- Seals a steel connector plate to the open end of a cast cable box at the foot of a robot. Dust and splashes, IP54.
- Datum: the box's centre line (y) and the floor (z).
- Plate: 250 mm wide, from z = 12 to 167, with 6 mm corners.
- Box opening: 232 mm wide, from z = 22 to 157, with 12 mm corners.
- Only four M4 screws hold the plate, at y = ±116, z = 21 and 156. On each sits a ring, 8 mm across and 2 mm high, which sets the gap between plate and box.
- The joint is opened now and then to service the connectors.
- 300 a year.

With screws up to 232 mm apart, a solid rubber gasket would bow the plate and leak between them. Closed-cell foam seals at about 0.1 MPa. Over roughly 7800 mm² of gasket that is 0.8 kN, or 200 N a screw.

The sheet is 3 mm thick, and the rings stop it at 2 mm. It is squeezed by a third whatever the fitter's torque, and again after each service.

The outline follows the plate, and the frame is 10 mm wide. Its inner corners have a 20 mm radius, larger than the opening's, which leaves more foam round the screws. The four holes are 8 mm, so that the rings stand in them and are not trapped under foam.

A laser cuts the shape from sheet, so 300 a year need no cutting die.

The model, in CadQuery:

```python
"""Box gasket, drawn lying flat: x is the brief's y, y is the brief's z, and the thickness rises along z."""

import cadquery as cq

DRUM_FOOT = 12
BOX_HIGH = 167
BOX_WALL = 10
BOX_FOAM_T = 3
BOX_SPACER = (4.3, 8, 0, 2)
PLATE_W, PLATE_SCREWS = 250, [(y, z) for y in (-116, 116) for z in (21, 156)]


def box_outline(inset=0, radius=6):
    return (
        cq.Workplane("XY")
        .center(0, (DRUM_FOOT + BOX_HIGH) / 2)
        .rect(PLATE_W - 2 * inset, BOX_HIGH - DRUM_FOOT - 2 * inset)
        .extrude(BOX_FOAM_T)
        .edges("|Z")
        .fillet(radius)
    )


holes = cq.Workplane("XY").pushPoints(PLATE_SCREWS).circle(BOX_SPACER[1] / 2).extrude(BOX_FOAM_T)
opening = box_outline(BOX_WALL, 20)

result = box_outline().cut(opening).cut(holes)
```
